Between the spinning blade rows of a turbomolecular pump stand fixed discs that pass the gas on downward. Design the half disc for the two upper levels; two of them make a disc. We need 6,000 a year.

Heights are from the underside of the disc's rim, radii from the rotor axis.

- The rotor is already in place, so each half goes in from the side.
- Rotor hub: 21 mm radius. Blades: out to 51.25 mm, tilted 30 to 40°.
- The row below ends at -0.75 mm; the row above starts at 5.55 mm. The rotor can move 0.3 mm axially.
- Rings clamp the rim from 52 mm outward, inside a 54 mm radius skirt.
- Vanes must lean against the blades' tilt.
- Venting puts up to 50 mbar across the disc.
- High vacuum: bare metal, no trapped gas.

At 6,000 a year a die pays, and it can cut and tilt the vanes from one flat sheet. The sheet is 0.6 mm 5052-H32, which takes the bend.

Each half has 15 vanes, tilted 35° against the blades. All rise above the rim, so the underside is flat and the half slides in sideways. The vanes reach 4.7 mm, leaving 0.85 mm to the row above.

The vanes hang on spokes about 1.2 mm wide, two sheet thicknesses, and the slits are one thickness. Spokes widen over their last 7 mm into the clamped rim, where bending is greatest. Only the spoke along the joint does not: its widening would lie across the middle, so it stays 1.15 mm wide and leans on its neighbours through the inner rim. The sag must be measured there too. An inner rim from 22 mm radius ties their free ends together and clears the hub by 1 mm.

The outer radius is 53.85 mm, 0.15 mm inside the skirt. Each half stops 0.05 mm short of the middle, so the pair cannot jam. At 50 mbar I estimate 0.3 mm of sag, to be tested.

CAD program (CadQuery, mm):

```python
"""Top stator half."""

from math import radians, tan
import cadquery as cq

ROOT, VANES, TILT = 25, 15, 35  # root radius, vanes a half, their angle
DISC_R = 54
SHEET, SPOKE, SLIT, INNER_RIM, VANE_END = 0.6, 1.2, 0.6, 3, 50.6
GUSSET_L, GUSSET_W = 7, 3.5  # each spoke but the one along the joint widens into the clamped rim
HALF_R, HALF_GAP, BEND_K = DISC_R - 0.15, 0.05, 0.38


def vane_outline(grow=0):
    """A vane in the flat, hinged on the spoke that lies along x; grown by the slit it is its window."""
    slope, x0, x1, knee = tan(radians(180 / VANES)), ROOT - grow, VANE_END + grow, VANE_END - GUSSET_L
    edge = [(x1, VANE_END * slope - GUSSET_W), (knee, knee * slope), (x0, x0 * slope)]
    return [(x0, SPOKE), (x1, SPOKE), *[(x, y - SLIT + grow) for x, y in edge]]


def bend_allowance():
    return radians(TILT) * (1 + BEND_K) * SHEET


def vane():
    a, b, *tip = vane_outline()
    bend = (
        cq.Workplane("XZ", origin=(0, SPOKE, 0))
        .moveTo(ROOT, 0)
        .lineTo(VANE_END, 0)
        .lineTo(VANE_END, SHEET)
        .lineTo(ROOT, SHEET)
        .close()
        .revolve(TILT, (0, 2 * SHEET, 0), (1, 2 * SHEET, 0))
    )
    blade = (
        cq.Workplane("XY")
        .polyline([a, b, *[(x, y - bend_allowance()) for x, y in tip]])
        .close()
        .extrude(SHEET)
        .rotate((0, SPOKE, 2 * SHEET), (1, SPOKE, 2 * SHEET), TILT)
    )
    return bend.union(blade)


def make_stator_half():
    """Vanes rise from spokes between two rims, all above the rims, so that the half slides in over its spacer. They lean against the blades."""
    half = (
        cq.Workplane("XY")
        .circle(HALF_R)
        .circle(ROOT - INNER_RIM)
        .extrude(SHEET)
        .intersect(
            cq.Workplane("XY", origin=(0, HALF_GAP, 0))
            .box(2 * HALF_R + 2, HALF_R + 1, SHEET, centered=(True, False, False))
        )
    )
    window = cq.Workplane("XY").polyline(vane_outline(SLIT)).close().extrude(SHEET)
    blade = vane()
    angles = [i * 180 / VANES for i in range(VANES)]
    for angle in angles:
        half = half.cut(window.rotate((0, 0, 0), (0, 0, 1), angle))
    for angle in angles:
        half = half.union(blade.rotate((0, 0, 0), (0, 0, 1), angle))
    return half.mirror("XZ")


result = make_stator_half()
```
